The moving body of a linear motor stage carries 4 kg on M3 screws and meets rubber end stops, which span x −14.5 to 15.5 and z 22.25 to 33.75 and yield 3 mm, with 2.4 kN; x = 0 is the rail's centreline, y = 0 its own middle and z = 0 the bed. It sits on two guide blocks 25 wide and 31.6 long, tops at z 29, y ±21.5, with M3 threads on 19 × 10; holds a coil bar whose outer face is x 26, z 3 to 17, by M2.5 threads at y −31.5, −16.5, −1.5, 13.5, z 5 and 15; and hangs a 13.2 × 32 × 6.3 read head from z 27 at x 19.4, y −5, by M2 screws at x 15, y −18 and x 23.8, y 8. A connector box outside needs M3 at y 21.3, z 5.25 and 29.25, with lead holes at (y, z) 27.5, 11.3; 27.5, 15.2; 15, 23.3, the first two set down over leads already in place; the track reaches x 25.5 up to z 2.5 and x 22.5 at z 19, and 400 are made yearly.

Guide on top, coil at the side: that makes an L. I mill it from 6061 bar, with the seats for blocks, coil bar and read head cut in one set-up, so the blade and the head need no adjustment. It is clear anodised, with threads and earthing seats masked.

The roof is 6 mm thick. Block screws are sunk 3.5 mm, which leaves 2.5 mm under their heads. Sixteen M3 payload threads on top are 4.5 mm deep and closed below, so a long screw can't reach the guide. Their holes are bottomed with a flat-ended cutter: only 0.75 mm is left below them, and a drill's 118° point would take all of it. Four more are in the side.

The leg is 6.5 mm thick and ends 1.5 mm above the bed. A 2.5 mm slot runs up it to the second lead hole, so the carriage can be lowered over the blade's leads.

The body is 81 mm long. The blocks' channel takes 75 mm of that, which leaves the blocks 0.2 mm at each end, and a 3 mm wall, milled in one piece with the roof and sides, closes it at both ends. In an open channel the stops' rubber, which yields 3 mm, would press on the blocks' plastic end caps with about 1 kN, which can break them. The walls are open only for the rail, with 0.5 mm to spare, and for a grease needle; they are as thick as the rubber yields, so what enters these openings stops short of the caps. The 2.4 kN lie on 288 mm², which makes 8.3 MPa. Even if a wall hung from the roof alone, over the 6.75 mm that the rubber covers, this would bend it with about 180 MPa where it is thinnest, and 6061-T6 yields at about 275 MPa. That thinnest place is 2.5 mm, where a 3 mm end mill clears the channel's corners for the blocks' square ones. The walls cost 6 mm of travel. The read head's pocket has 4.5 mm corners for the cutter. Two 2 mm holes take pins for tying the leads, and one M3 thread takes the earth screw.

The part in CadQuery (millimetres):

```python
"""Carriage."""

import cadquery as cq

UNC_4_40 = 2.85
PITCH = {2: 0.4, 2.5: 0.45, UNC_4_40: 0.635, 3: 0.5, 4: 0.7}
CORE = {2: 1.6, 2.5: 2.05, UNC_4_40: 2.25, 3: 2.5, 4: 3.3}
CLEAR = {2: 2.4, 2.5: 2.9, 3: 3.4}
HEAD_BORE = {2.5: 5.2, 3: 6}
HEAD_SINK = {2.5: 2.7, 3: 3.1}
RUN_OUT = 1  # drilled beyond a blind thread
SHORT_RUN = 1.5  # the same in pitches, under the user's screws: one that is too long jams there, over a closed floor
BACK = -14.5
YOKE_T = 5.5
SPACER_H = 9
SLOT_Z = YOKE_T + SPACER_H / 2
UPPER_Z = YOKE_T + SPACER_H
SEAT_Z = UPPER_Z + YOKE_T
POLE_PITCH = 7.5
BLOCK_W = 25
BLOCK_H = 9
BLOCK_LIFT = 1.5
BLOCK_GRID = (19, 10)
BLOCK_YS = (-21.5, 21.5)
RAIL_W, RAIL_H = 14, 5.2
GREASE_Z = 7.2  # of the holes in the blocks' end caps, from the rail's foot
CARRIAGE_L, SIDE_X, TOP_Z, LEG_X, LEG_Z = 81, 32.5, 35, 26, 1.5
END_WALL = 3  # closes the blocks' channel at each end; as thick as the stops' rubber yields
RAIL_ROOM, GREASE_SLOT = 0.5, 2  # the walls' openings: gap round the rail, and width for a grease needle
CORNER_R, CORNER_IN = 1.5, 1  # an end mill clears the channel's corners for the blocks' square ones
TOP_BEVEL, END_BEVEL = 0.8, 0.5
STEP_X, LIP_GAP = 23.2, 0.2
ROOF_Z, SKIRT_Z = SEAT_Z + BLOCK_H, SEAT_Z + BLOCK_LIFT
BLOCK_SINK = 3.5  # of the screws' heads
BLOCK_HOLES = [(i * BLOCK_GRID[0] / 2, y + j * BLOCK_GRID[1] / 2) for y in BLOCK_YS for j in (-1, 1) for i in (-1, 1)]
LOAD_GRID, SIDE_PITCH, LOAD_DEPTH = (12, 22), 15, 4.5  # blind M3 for the payload: 16 on top, 4 in the side
LOAD_XS = [(BACK + SIDE_X) / 2 + LOAD_GRID[0] * (i - 1.5) for i in range(4)]
LOAD_YS = [LOAD_GRID[1] * (i - 1.5) for i in range(4)]
TOP_HOLES = [(x, y) for x in LOAD_XS for y in LOAD_YS]
SIDE_HOLES = [(y, z) for y in LOAD_YS[:2] for z in (SLOT_Z, SLOT_Z + SIDE_PITCH)]
HEAD_X, HEAD_Y, HEAD_GRID = 19.4, -5, (4.4, 13)
HEAD_HOLES = [(HEAD_X + s * HEAD_GRID[0], HEAD_Y + s * HEAD_GRID[1]) for s in (-1, 1)]
HEAD_SEAT_Z = 27
POCKET_YS, POCKET_R = (-26, 22), 4.5
WAY_Y, WAY_D = 27.5, 3.5
MOTOR_WAY, HALL_WAY, HEAD_WAY = WAYS = (WAY_Y, 11.3), (WAY_Y, 15.2), (15, 23.3)  # holes for the leads: power below, signals above
WAY_SLOT = 2.5  # up to the Hall way: the carriage is lowered over the blade's leads
POWER_PEG, SIGNAL_PEG = PEGS = (23.5, 11.5), (28, 22.5)  # the leads' loops are tied to these
PEG_D = 2
EARTH = (19.5, 14)
SIDE_DEPTH = 7.5
BAR_H = 14
MODULES, MODULE_PITCH, BAR_HOLE_Y, BAR_ROW = 4, 2 * POLE_PITCH, -31.5, 5
BAR_HOLES = [(BAR_HOLE_Y + MODULE_PITCH * i, s * BAR_ROW) for i in range(MODULES) for s in (-1, 1)]  # the last pair lies behind the box
BOX_W = 29.5
BOX_H = 31.5
BOX_AT = (SIDE_X + BOX_W / 2, 5.5, LEG_Z + BOX_H / 2)
BOX_HOLE_Y, BOX_ROW = 15.8, 12
BOX_HOLES = [(BOX_HOLE_Y, s * BOX_ROW) for s in (-1, 1)]
BOX_SEATS = [(BOX_AT[1] + y, BOX_AT[2] + z) for y, z in BOX_HOLES]
TO_TOP = cq.Workplane("XY", origin=(0, 0, TOP_Z))
TO_SIDE = cq.Workplane("YZ", origin=(SIDE_X, 0, 0))


def tapped(body, points, face, d, depth, short=False):
    """Threads, blind unless the wall is thinner than their depth."""
    run_out = SHORT_RUN * PITCH[d] if short else RUN_OUT
    return (
        body.copyWorkplane(face)
        .pushPoints(points).hole(d, depth)
        .pushPoints(points).hole(CORE[d], depth + run_out)
    )


def counterbored(body, points, face, d, sink=None):
    return body.copyWorkplane(face).pushPoints(points).cboreHole(CLEAR[d], HEAD_BORE[d], sink or HEAD_SINK[d])


bar_top, lip = SLOT_Z + BAR_H / 2, -BLOCK_W / 2 - LIP_GAP
carriage = (
    cq.Workplane("XZ")
    .polyline([(BACK, SKIRT_Z), (STEP_X, SKIRT_Z),
               (STEP_X, bar_top), (LEG_X, bar_top), (LEG_X, LEG_Z), (SIDE_X, LEG_Z), (SIDE_X, TOP_Z), (BACK, TOP_Z)])
    .close()
    .extrude(CARRIAGE_L / 2, both=True)
    .edges("|Y and >Z").chamfer(TOP_BEVEL)
)
end_bevels = (
    cq.Workplane("YZ")
    .pushPoints([(side * CARRIAGE_L / 2, TOP_Z) for side in (-1, 1)])
    .polygon(4, 2 * END_BEVEL)
    .extrude(CARRIAGE_L, both=True)
)
carriage = carriage.cut(end_bevels)

# channel for the guide blocks; its end walls keep the stops' rubber off their end caps
channel_l = CARRIAGE_L - 2 * END_WALL
channel = (
    cq.Workplane("XY", origin=(lip, 0, SKIRT_Z))
    .box(BLOCK_W / 2 - lip, channel_l, ROOF_Z - SKIRT_Z, centered=(False, True, False))
)
corners = (
    cq.Workplane("XY", origin=(0, 0, SKIRT_Z))
    .pushPoints([(x, side * (channel_l / 2 - CORNER_IN)) for side in (-1, 1) for x in (lip + CORNER_IN, BLOCK_W / 2 - CORNER_IN)])
    .circle(CORNER_R)
    .extrude(ROOF_Z - SKIRT_Z)
)
carriage = carriage.cut(channel).cut(corners)

# the walls' openings for the rail and the grease holes, cut from below
for width, height in ((RAIL_W + 2 * RAIL_ROOM, RAIL_H + RAIL_ROOM), (GREASE_SLOT, GREASE_Z + GREASE_SLOT / 2)):
    opening = cq.Workplane("XY", origin=(0, 0, SEAT_Z)).box(width, CARRIAGE_L, height, centered=(True, True, False))
    carriage = carriage.cut(opening)

# pocket for the read head
pocket = (
    cq.Workplane("XY", origin=(0, POCKET_YS[0], bar_top))
    .box(LEG_X, POCKET_YS[1] - POCKET_YS[0], HEAD_SEAT_Z - bar_top, centered=False)
    .edges("|Z").fillet(POCKET_R)
)
carriage = carriage.cut(pocket)

carriage = counterbored(carriage, BLOCK_HOLES, TO_TOP, 3, BLOCK_SINK)
carriage = carriage.copyWorkplane(TO_TOP).pushPoints(HEAD_HOLES).hole(2, TOP_Z - HEAD_SEAT_Z)
carriage = tapped(carriage, TOP_HOLES, TO_TOP, 3, LOAD_DEPTH, short=True)
carriage = counterbored(carriage, [(y, SLOT_Z + z) for y, z in BAR_HOLES], TO_SIDE, 2.5)
carriage = tapped(carriage, SIDE_HOLES, TO_SIDE, 3, LOAD_DEPTH, short=True)
carriage = tapped(carriage, [*BOX_SEATS, EARTH], TO_SIDE, 3, SIDE_DEPTH)
carriage = (
    carriage.copyWorkplane(TO_SIDE)
    .pushPoints(PEGS).hole(PEG_D, SIDE_DEPTH)
    .pushPoints(WAYS).hole(WAY_D, SIDE_X - LEG_X)
)
way_slot = (
    cq.Workplane("XY", origin=(LEG_X, HALL_WAY[0], 0))
    .box(SIDE_X - LEG_X, WAY_SLOT, HALL_WAY[1], centered=(False, True, False))
)
carriage = carriage.cut(way_slot)

result = carriage
```
